Between a robot gripper's adapter and its body there is a 30 mm gap, and this piece bridges it, keeping the two in line. Annual need: 1,500.

From the adapter's face, z toward the gripper:
- Adapter: a pocket 16 mm across and 3 deep, and M3 threads at (±11, ±19). Its face is 60 mm across, and has screw wells on a 31.5 mm circle.
- Gripper body at z = 30: a 35 × 28 mm bar with a 20 mm bore, and M3 threads in its end at (±13, ±9.5).

The body is fixed to this piece first, on the bench. The finished gripper is then fixed to the adapter from its finger end, with a long hex key that has to pass outside the body. Bending and torsion reach 8 N m each.

Access for the hex key shapes the piece: two flanges joined by a thin neck, so that each set of screws has a clear line.

It is turned from 6061-T6 bar with the neck plunged; one flange is then milled to the body's 35 × 28 mm outline. A spigot at each end, 15.96 and 19.96 mm across, keeps the line true.

The round foot is 52 mm across and 4 mm thick. Its screws at y = ±19 lie outside the body's 14 mm half width, so a long key runs straight past. The body's screws are reached from behind, through 7 mm holes in the foot.

The neck is 24 mm across, which leaves 1.3 mm beside the heads of the body's screws. Bending at 8 N m is 8,000 / 1,357 = 6 MPa, so access sets its size and not strength.

The model, in build123d:

```python
"""Gripper stem."""

import math
from dataclasses import dataclass, replace
from build123d import *

STOCK = 1.5
LEAD_IN = 0.5
PILOT_PLAY = 0.04
PITCH = {2: 0.4, 2.5: 0.45, 3: 0.5, 4: 0.7, 5: 0.8, 8: 1.25}
CLEARANCE = {2: 2.4, 2.5: 2.9, 3: 3.4, 4: 4.5, 5: 5.5, 8: 9}
COUNTERBORE = {2.5: 5, 3: 6.2, 4: 8, 5: 9.5}
CAP = "ISO4762"
SUNK = "ISO10642"
CENTRE, HERE, FLIP = ((0, 0),), Location(), Rot(180, 0, 0)
ON = (Align.CENTER, Align.CENTER, Align.MIN)


def top(z, x=0):
    return Pos(x, 0, z)


def pair(x, y):
    return (x, -y), (x, y)


def oblong(x0, x1, y0, y1, r):
    """The corner circles of a rounded rectangle."""
    return (x0 + r, y0 + r, r), (x1 - r, y0 + r, r), (x1 - r, y1 - r, r), (x0 + r, y1 - r, r)


def centred(x, y, r):
    return oblong(-x / 2, x / 2, -y / 2, y / 2, r)


def outline(circles, inset=0):
    """The face within a taut line round circles (x, y, r), taken counter-clockwise; a negative r is a hollow corner."""
    rounds = [(Vector(x, y), r - inset) for x, y, r in circles]
    if len(rounds) == 1:
        return Face(Wire.make_circle(rounds[0][1], Plane(rounds[0][0])))
    steps = list(zip(rounds, rounds[1:] + rounds[:1]))
    normals = [(b - a).normalized().rotate(Axis.Z, -math.degrees(math.acos((ra - rb) / (b - a).length))) for (a, ra), (b, rb) in steps]
    edges = []
    for ((a, ra), (b, rb)), n, following in zip(steps, normals, normals[1:] + normals[:1]):
        edges += [Edge.make_line(a + n * ra, b + n * rb), Edge.make_tangent_arc(b + n * rb, n.rotate(Axis.Z, 90), b + following * rb)]
    return Face(Wire(edges))


def pad(at, circles, z0, z1, mode=Mode.ADD, inset=0):
    """Feature: an outline, straight from z0 to z1 in the frame at."""
    extrude(at * Pos(0, 0, z0) * outline(circles, inset), z1 - z0, dir=Plane(at).z_dir, mode=mode)


def rod(at, d, z0, z1, spots=CENTRE, mode=Mode.ADD):
    """Feature: cylinders from z0 to z1 in the frame at."""
    with Locations(*[at * Pos(x, y, z0) for x, y in spots]):
        Cylinder(d / 2, z1 - z0, align=ON, mode=mode)


def hole(at, d, z0, z1, spots=CENTRE):
    rod(at, d, z0, z1, spots, Mode.SUBTRACT)


def cone(at, d0, d1, z0, z1, spots=CENTRE, mode=Mode.ADD):
    with Locations(*[at * Pos(x, y, z0) for x, y in spots]):
        Cone(d0 / 2, d1 / 2, z1 - z0, align=ON, mode=mode)


def turned(*corners):
    """Feature: a section of corners (diameter, z) or (diameter, z, chamfer), revolved about z."""
    plain, points = [Vector(c[0] / 2, 0, c[1]) for c in corners], []
    for k, (corner, p) in enumerate(zip(corners, plain)):
        points += [p + (plain[n % len(plain)] - p).normalized() * corner[2] for n in (k - 1, k + 1)] if corner[2:] else [p]
    revolve(Face(Wire.make_polygon(points)), Axis.Z)


@dataclass(frozen=True)
class Cut:
    """Round holes from the face z = 0 of at: drill, tap, ream, bore (H7, with a lead-in), sink (flat floor) or countersink."""
    what: str
    how: str
    at: Location
    d: float
    depth: float
    spots: tuple = CENTRE
    through: bool = False
    fine: float = 0  # the pitch of a fine thread

    @property
    def pilot_depth(self):
        return self.depth + 2 * PITCH[self.d]


@dataclass(frozen=True)
class Facing:
    """A face at z = 0 of at: all that stands on it within the outline, up to rise, is milled away."""
    what: str
    at: Location
    circles: tuple
    rise: float = 2 * STOCK


def spot_face(what, at, d, spots=CENTRE, rise=STOCK):
    return Cut(what, "sink", at * Pos(0, 0, rise), d, rise, spots)


def machine(features):
    """Feature: takes each of the cuts and facings off the piece."""
    for f in features:
        if isinstance(f, Facing):
            pad(f.at, f.circles, 0, f.rise, Mode.SUBTRACT)
        elif f.how == "countersink":
            cone(f.at, f.d - 2 * f.depth, f.d, -f.depth, 0, f.spots, Mode.SUBTRACT)
        else:
            hole(f.at, f.d, -f.depth, 0, f.spots)
            if f.how == "tap" and not f.through:
                hole(f.at, f.d - PITCH[f.d], -f.pilot_depth, -f.depth, f.spots)
            if f.how == "bore":
                cone(f.at, f.d, f.d + 2 * LEAD_IN, -LEAD_IN, 0, f.spots, Mode.SUBTRACT)


@dataclass(frozen=True)
class Screws:
    """A screwed joint: a piece of thickness grip lies on the face z = 0 of at; wall is given where the thread runs through."""
    what: str
    at: Location
    spots: tuple
    d: float
    length: float
    grip: float
    wall: float = 0
    kind: str = CAP

    def on(self, place, **changes):
        return replace(self, at=place * self.at, **changes)

    @property
    def tapped(self):
        return Cut(self.what, "tap", self.at, self.d, self.wall or self.length - self.grip + 2 * PITCH[self.d], self.spots, bool(self.wall))

    def holes(self, sunk=0):
        """Clearance holes in the clamped piece, counterbored by sunk."""
        head = self.at * Pos(0, 0, self.grip)
        well = [spot_face(self.what, head, COUNTERBORE[self.d], self.spots, sunk)] if sunk else []
        mouth = [Cut(self.what, "countersink", head, 2.3 * self.d, 0.65 * self.d, self.spots)] if self.kind == SUNK else []
        return [*well, Cut(self.what, "drill", head, CLEARANCE[self.d], self.grip, self.spots, True), *mouth]

    @property
    def holes_from_the_seat(self):
        return Cut(self.what, "drill", self.at * FLIP, CLEARANCE[self.d], self.grip, tuple((x, -y) for x, y in self.spots), True)

    @property
    def places(self):
        return [self.at * Pos(x, y, self.grip) for x, y in self.spots]


def lathe_piece(section, cuts=()):
    with BuildPart() as piece:
        turned(*section)
        machine(cuts)
    return piece.part


STEM_PILOT = 16
STEM_SPIGOT = 2
STEM_D, STEM_L, STEM_FLANGE, STEM_T = 24, 30, 52, 4
GRIP_X = 35
GRIP_Y = 28
GRIP_BORE = 20
GRIP_CORNER = 2
STEM_SCREWS = Screws("stem", HERE, pair(-11, 19) + pair(11, 19), 3, 10, STEM_T)
GRIP_SCREWS = Screws("gripper body", FLIP, pair(-13, 9.5) + pair(13, 9.5), 3, 10, STEM_T)
GRIPPER_STEM_CUTS = [
    STEM_SCREWS.holes_from_the_seat,
    Cut("way for the driver", "drill", FLIP, 7, STEM_T, GRIP_SCREWS.spots, True),
    Cut("body screws", "drill", top(STEM_L), CLEARANCE[3], STEM_T, GRIP_SCREWS.spots, True),
]
GRIP_SECTION = centred(GRIP_X, GRIP_Y, GRIP_CORNER)


def stem_blank():
    a, b, foot = STEM_PILOT - PILOT_PLAY, GRIP_BORE - PILOT_PLAY, math.ceil(math.hypot(GRIP_X, GRIP_Y))
    low, high = STEM_T, STEM_L - STEM_T
    return lathe_piece([(0, -STEM_SPIGOT), (a, -STEM_SPIGOT, 0.3), (a, 0), (STEM_FLANGE, 0, LEAD_IN), (STEM_FLANGE, low), (STEM_D, low), (STEM_D, high), (foot, high), (foot, STEM_L), (b, STEM_L), (b, STEM_L + STEM_SPIGOT, 0.3), (0, STEM_L + STEM_SPIGOT)])


with BuildPart() as stem:
    add(stem_blank())
    extrude(top(STEM_L) * outline(((0, 0, STEM_FLANGE),)).cut(outline(GRIP_SECTION)), STEM_T, dir=(0, 0, -1), mode=Mode.SUBTRACT)
    machine(GRIPPER_STEM_CUTS)

result = stem.part
```
